A long hollow shaft brings a motor's turn through a robot's forearm to the wrist. It is made in two halves; this is the rear one. Datum: its front end; z to the rear.

- Front: pressed 30 mm deep into a joining sleeve, bore 17.97, outside Ø25.
- Inside: a Ø12 shaft turns at its own speed along the whole length.
- Lip seal for Ø22, from z = 349.5 to 356.5. It must go on over the rear end unharmed.
- Ball bearing, bore 20, from z = 363.5 to 375.5. The shaft must slide in it, because the aluminium forearm grows more than steel over 815 mm.
- Gear hub, bore 20, from z = 377.5 to 398.5, driven by a low key 5 × 3 × 14.
- 2.4 N m peak, 2,960 rpm.
- 200 a year.

Drawn C45 tube already has the bore, so the piece is sawn to 398.5 mm and only its ends are turned. The 14 mm bore clears the inner shaft by 1 mm all round. The body stays Ø23, and a Ø18 spigot, 30 mm long, presses into the sleeve up to a shoulder.

The seal runs on a Ø22 track that is hardened and ground, since a lip would wear a groove in soft steel. A 15° cone leads from the journal up to the track, so that the lip slides on without turning over.

The rear journal is 19.96 mm, a sliding fit. Over 40 K the forearm outgrows the shaft by 815 × 11×10⁻⁶ × 40 = 0.36 mm, and the journal starts 1 mm ahead of the bearing.

The low key needs a seat only 1.9 mm deep, which leaves 1.1 mm of wall above the bore. That is the thinnest place, but 2.4 N m loads it little.

The part in CadQuery (millimetres):

```python
"""Bend shaft tail."""

import math
import cadquery as cq

FOREARM_L = 815  # elbow to wrist centre
FIT = 0.04  # off a spigot or a shaft that slides in
LEAD = 0.5  # lead-in chamfer
KEY_W, KEY_SHAFT = 5, 1.1  # DIN 6885: width, and the key's height above the shaft
LOW_KEY_D, LOW_KEY_H, LOW_KEY_L = 20, 3, 14  # a loose key, by its shaft's diameter; hollow shafts take the low form
B6004_BORE = 20
HK1216_D, HK1216_B = 18, 16
BEND_SEAL_BORE = 22
ROLL_GEAR_X = -18
BEND_GEAR_X = -4
BEND_GEAR_L = 21
BEND_SHAFT_D = 23
BEND_SHAFT_BORE = 14
BEND_SHAFT_START = 17
BEND_SHAFT_L = FOREARM_L - BEND_SHAFT_START + BEND_GEAR_X + BEND_GEAR_L
BEND_TUBE_L = (BEND_SHAFT_L - HK1216_B) / 2 - 1
SPLICE_L = 30


def feather(z):
    """A round-ended key in its seat, on the +x side of a shaft along z."""
    return (
        cq.Workplane("YZ")
        .workplane(offset=LOW_KEY_D / 2 + KEY_SHAFT - LOW_KEY_H)
        .center(0, z)
        .slot2D(LOW_KEY_L, KEY_W, 90)
        .extrude(LOW_KEY_H)
    )


REAR_JOURNAL = BEND_TUBE_L - BEND_GEAR_L - BEND_GEAR_X + ROLL_GEAR_X - 1
TRACK_L, TRACK_LEAD = 16, 2 * math.tan(math.radians(15))  # the lead-in's rise in diameter for each mm of length
REAR_TRACK = (REAR_JOURNAL - TRACK_L, REAR_JOURNAL)
BEND_TAIL = [
    (BEND_SHAFT_BORE, 0),
    (HK1216_D, 0),
    (HK1216_D, SPLICE_L),
    (BEND_SHAFT_D, SPLICE_L),
    (BEND_SHAFT_D, REAR_TRACK[0] - 2),
    (BEND_SEAL_BORE, REAR_TRACK[0]),
    (BEND_SEAL_BORE, REAR_JOURNAL - (BEND_SEAL_BORE - B6004_BORE + FIT) / TRACK_LEAD),
    (B6004_BORE - FIT, REAR_JOURNAL),
    (B6004_BORE - FIT, BEND_TUBE_L),
    (BEND_SHAFT_BORE, BEND_TUBE_L),
]
BEND_TAIL_KEY = BEND_TUBE_L - 8.5


def make_bend_shaft_tail():
    shoulder = cq.selectors.BoxSelector(
        (-BEND_SHAFT_D, -BEND_SHAFT_D, SPLICE_L - 1),
        (BEND_SHAFT_D, BEND_SHAFT_D, SPLICE_L + 1),
        boundingbox=True,
    )
    inner, outer = cq.selectors.RadiusNthSelector(0), cq.selectors.RadiusNthSelector(-1)
    tail = (
        cq.Workplane("XZ")
        .polyline([(d / 2, z) for d, z in BEND_TAIL])
        .close()
        .revolve(360, (0, 0), (0, 1))
    )
    tail = tail.faces("<Z").edges().chamfer(LEAD)
    tail = tail.edges(shoulder).edges(outer).chamfer(0.3)
    tail = tail.faces(">Z").edges(outer).chamfer(LEAD)
    tail = tail.faces(">Z").edges(inner).chamfer(0.3)
    return tail.cut(feather(BEND_TAIL_KEY))


result = make_bend_shaft_tail()
```
